Design the spring that winds the rope back into a pull starter. It lies between a fixed floor and a turning reel, in grease.

- Room: 5.4 mm high, 9.25 to 24.6 mm radius; 6.3 to 27.8 mm at the anchors.
- Inner anchor, fixed: the rounded end of a curved wall, 1.5 mm thick, centred on 8.5 mm radius at 0°. An open gap follows it counterclockwise.
- Outer anchor, on the reel: the rounded end of a 1.5 mm wall on 25.4 mm radius, at 0° at rest, with a 3.4 mm slit on its clockwise side.
- A full pull turns the reel 5.1 turns clockwise. The rope must end the pull before the spring is solid.
- Return pull: 2 to 10 N on the rope, at 23.4 mm radius at home and 21.25 mm at full stroke.
- Whole turns of preload are possible.
- Needed: 100,000 a year, each good for 10,000 pulls.

A spiral of hard spring steel strip gives many turns in a flat room. The strip is 5 mm wide, which leaves 0.4 mm of height free, 0.35 mm thick and 2.4 m long.

It has 18.4 turns when slack in its case. Three turns of preload and the 5.1 of the pull bring it to 26.5, and it is solid at 27.25. That leaves about 0.8 turn, which thick strip or much grease would reduce.

I estimate 83 N·mm at home and 137 at full stroke, so 3.5 to 6.5 N on the rope. The highest stress is 6 × 137 / (5 × 0.35²) = 1,340 MPa; life is to be tested.

Each end is hooked round its wall at 1.1 mm radius. The inner tail is 2 mm long and flares toward the axis, the outer one 4 mm. The spiral runs outward clockwise, so the pull winds it up. The strip is hooked and coiled from the inside out, then blackened and oiled.

The model, in FreeCAD:

```python
"""Rewind spring. Flat spiral of half turns that crowd outward, with a hook at each end, as it sits with its preload"""

import math
import FreeCAD as App
import Part
from FreeCAD import Vector

ARBOR_R = 8.5
CASE_R = 25.4
STRIP_T, STRIP_W, STRIP_HOOK_R, STRIP_TAIL, INNER_TAIL, TAIL_FLARE = 0.35, 5, 1.1, 4, 2, 20
SPIRAL_TURNS = 21
INNER_PITCH, OUTER_PITCH = 2.4, 0.55
SPIRAL_IN = ARBOR_R + STRIP_HOOK_R
SPIRAL_OUT = CASE_R - STRIP_HOOK_R
SPIRAL = [min(SPIRAL_IN + INNER_PITCH * max(k - 1, 0) / 2, SPIRAL_OUT - OUTER_PITCH * (SPIRAL_TURNS - k / 2)) for k in range(2 * SPIRAL_TURNS + 1)]
SPIRAL_RADII = [(inner + outer) / 2 for inner, outer in zip(SPIRAL, SPIRAL[1:])]


def polar(r, angle):
    return Vector(r * math.cos(math.radians(angle)), r * math.sin(math.radians(angle)), 0)


def tail_tip():
    """The inner end of the rewind spring, which flares toward the axis."""
    return Vector(ARBOR_R, 0, 0) + polar(STRIP_HOOK_R, 180 - TAIL_FLARE) - polar(INNER_TAIL, 90 - TAIL_FLARE)


def strip_side(offset):
    """The edges of one side of the strip, from the inner end to the outer, offset to the left of its midline."""
    start = tail_tip() + polar(offset, 180 - TAIL_FLARE)
    end = start + polar(INNER_TAIL, 90 - TAIL_FLARE)
    edges = [Part.LineSegment(start, end).toShape()]

    crown = Vector(ARBOR_R, 0, 0) + polar(STRIP_HOOK_R + offset, (180 - TAIL_FLARE) / 2)
    arcs = [(crown, Vector(SPIRAL_IN + offset, 0, 0))]
    for k, radius in enumerate(SPIRAL_RADII):
        side = -1 if k % 2 else 1
        arcs.append((
            Vector(side * (SPIRAL[k] - radius), -side * (radius + offset), 0),
            Vector(-side * (SPIRAL[k + 1] + offset), 0, 0),
        ))
    # the outer hook bends the other way
    hook_r = STRIP_HOOK_R - offset
    arcs.append((Vector(CASE_R, -hook_r, 0), Vector(CASE_R + hook_r, 0, 0)))
    for middle, to in arcs:
        edges.append(Part.Arc(end, middle, to).toShape())
        end = to

    tail_end = end + Vector(0, STRIP_TAIL, 0)
    edges.append(Part.LineSegment(end, tail_end).toShape())
    return edges, start, tail_end


left, left_start, left_end = strip_side(STRIP_T / 2)
right, right_start, right_end = strip_side(-STRIP_T / 2)

outline = Part.Wire(
    left
    + [Part.LineSegment(left_end, right_end).toShape()]
    + right[::-1]
    + [Part.LineSegment(right_start, left_start).toShape()]
)

result = Part.Face(outline).extrude(Vector(0, 0, STRIP_W))
Part.show(result)
```
